This is the earthed output pole of a transformer in a hand-held heating head, passing 1.5 kA and cooling water from an exchangeable coil to a copper front plate at x = 26 and an 8 mm return tube at y 35.4, z 0 (x back from the head's front face, y right and z up from its axis). The coil's foot, 18.5 x 16 mm, lands at x = 1, centred on y 20, z 3, with its water hole at z 0 sealed by a 4 x 1.5 mm O-ring; the 4 mm front wall lies between, and the other pole fills y -12.5 to 9.25, z -14 to 11, at least 1.5 mm away. Two M4 studs at y -0.5 and 20.5, z 17 pull 375 N each, the heel of the clamp bar that they hold reaches through the wall and bears on the block at x = 4, y 2 to 18, z 25.5 to 28, an M3 screw enters at y 15, z -10, a 4 mm dowel at y 10, z 22 locates the plate, the housing's inside radius is 38.8 mm to x = 10 and 45 mm from x = 20, and 150 are built yearly.

Copper carries both current and heat, so the block is milled from it in two set-ups, with the cross hole drilled separately.

The body fills x = 4 to 26, and a pad stands 3 mm forward through the wall. An arm reaches over the other pole, 2 mm above it, to hold both studs in earthed, cooled metal. Nine millimetres of M4 thread easily holds 375 N.

Water enters by a 3.2 mm port, turns into a 4 mm cross hole and leaves through the return tube's socket. The cross hole is drilled from the right side, where a 5 mm counterbore takes a brazed plug. The O-ring seat is 1.15 mm deep, a 23% squeeze, and undercut so that the ring stays in when the coil is off.

The ear towards the return tube is cut away in front of x = 15.5, where the housing is narrower. Tube and dowel holes have 0.1 mm play for brazing.

The model, in FreeCAD:

```python
"""Right output block."""

from math import radians, tan
import FreeCAD as App
import Part
from FreeCAD import Vector

FRONT_WALL = 4
PORT_Y = 10
POLE_GAP = 1.5
PORT_D = 3.2
PAD_X = 1
PAD_Z = (-5, 11)
PAD_R = 2.5
RING_MOUTH, RING_DEPTH, RING_ANGLE = 6.6, 1.15, 60  # a half dovetail keeps the O-ring, squeezed by 23%
BLOCK_SCREWS = [(-7.5, -10), (15, -10)]
STUD_Y = 10.5
STUD_Z = 17
STUD_HOLE = 13
SCREW_HOLE = 10
POLE_W = 2 * PORT_Y - POLE_GAP
PAD_H = PAD_Z[1] - PAD_Z[0]
RING_FLOOR = RING_MOUTH + 2 * RING_DEPTH / tan(radians(RING_ANGLE))
SIDES = (-1, 1)
STUDS = [(PORT_Y + s * STUD_Y, STUD_Z) for s in SIDES]
PLATE_X = 26
SLEEVE_D = 83
FIT = 0.1
RETURN_D = 8
RETURN_Y = 35.4
RETURN_SOCKET = 3
BLOCK_Z = -14
ARM_Y = (-5.5, 24)
ARM_Z = (13, 29)
BLOCK_R = 4.5
EAR_X, EAR_Y, EAR_HALF, DOWEL, DOWEL_D, DOWEL_L = 15.5, (30, 40.5), 5.5, (PORT_Y, 22), 4, 8
GALLERY_X, GALLERY_D, PLUG_D, PLUG_L = 19.5, 4, 5, 2
RIGHT_CORNERS = [(POLE_W / 2 + POLE_GAP, ARM_Z[0]), (POLE_W / 2 + POLE_GAP, BLOCK_Z), (EAR_Y[0] - 3, BLOCK_Z), (EAR_Y[1], -EAR_HALF), (EAR_Y[1], EAR_HALF),
                 (ARM_Y[1], ARM_Z[1]), (ARM_Y[0], ARM_Z[1]), (ARM_Y[0], ARM_Z[0])]

X = Vector(1, 0, 0)
Y = Vector(0, 1, 0)


def fillet_along_x(shape, radius):
    edges = [e for e in shape.Edges if abs(e.Vertexes[0].X - e.Vertexes[-1].X) > 1e-6]
    return shape.makeFillet(radius, edges)


def output_block(corners, end, y, port_end, screw):
    """A body behind the front wall, a pad with its water port and O-ring seat, and a tapped hole."""
    outline = Part.makePolygon([Vector(FRONT_WALL, *c) for c in corners + corners[:1]])
    body = fillet_along_x(Part.Face(outline).extrude(X * (end - FRONT_WALL)), BLOCK_R)
    pad = Part.makeBox(FRONT_WALL - PAD_X, POLE_W, PAD_H, Vector(PAD_X, y - POLE_W / 2, PAD_Z[0]))
    pad = fillet_along_x(pad, PAD_R)
    seat = Part.makeCone(RING_MOUTH / 2, RING_FLOOR / 2, RING_DEPTH, Vector(PAD_X, y, 0), X)
    port = Part.makeCylinder(PORT_D / 2, port_end - PAD_X, Vector(PAD_X, y, 0), X)
    tapped = Part.makeCylinder(1.5, SCREW_HOLE, Vector(FRONT_WALL, *screw), X)
    return body.fuse(pad).removeSplitter().cut(seat).cut(port).cut(tapped)


GALLERY = Vector(GALLERY_X, EAR_Y[1], 0)
GALLERY_L = EAR_Y[1] - 2 * PORT_Y + 1
RETURN = Vector(PLATE_X, RETURN_Y, 0)

ear_gap = Part.makeBox(EAR_X, EAR_Y[1], SLEEVE_D, Vector(0, EAR_Y[0], -SLEEVE_D / 2))
gallery = Part.makeCylinder(GALLERY_D / 2, GALLERY_L, GALLERY, -Y)
plug = Part.makeCylinder(PLUG_D / 2, PLUG_L, GALLERY, -Y)
# turned so that its seam stays clear of the point where it touches the gallery wall
return_hole = Part.makeCylinder(GALLERY_D / 2, PLATE_X - GALLERY_X, RETURN, -X).rotated(RETURN, X, -90)
return_socket = Part.makeCylinder((RETURN_D + FIT) / 2, RETURN_SOCKET, RETURN, -X)
dowel = Part.makeCylinder((DOWEL_D + FIT) / 2, DOWEL_L / 2, Vector(PLATE_X, *DOWEL), -X)
studs = [Part.makeCylinder(2, STUD_HOLE, Vector(FRONT_WALL, *p), X) for p in STUDS]

block = output_block(RIGHT_CORNERS, PLATE_X, 2 * PORT_Y, GALLERY_X, BLOCK_SCREWS[1])
for tool in [ear_gap, gallery, plug, return_hole, return_socket, dowel] + studs:
    block = block.cut(tool)

result = block
Part.show(result)
```
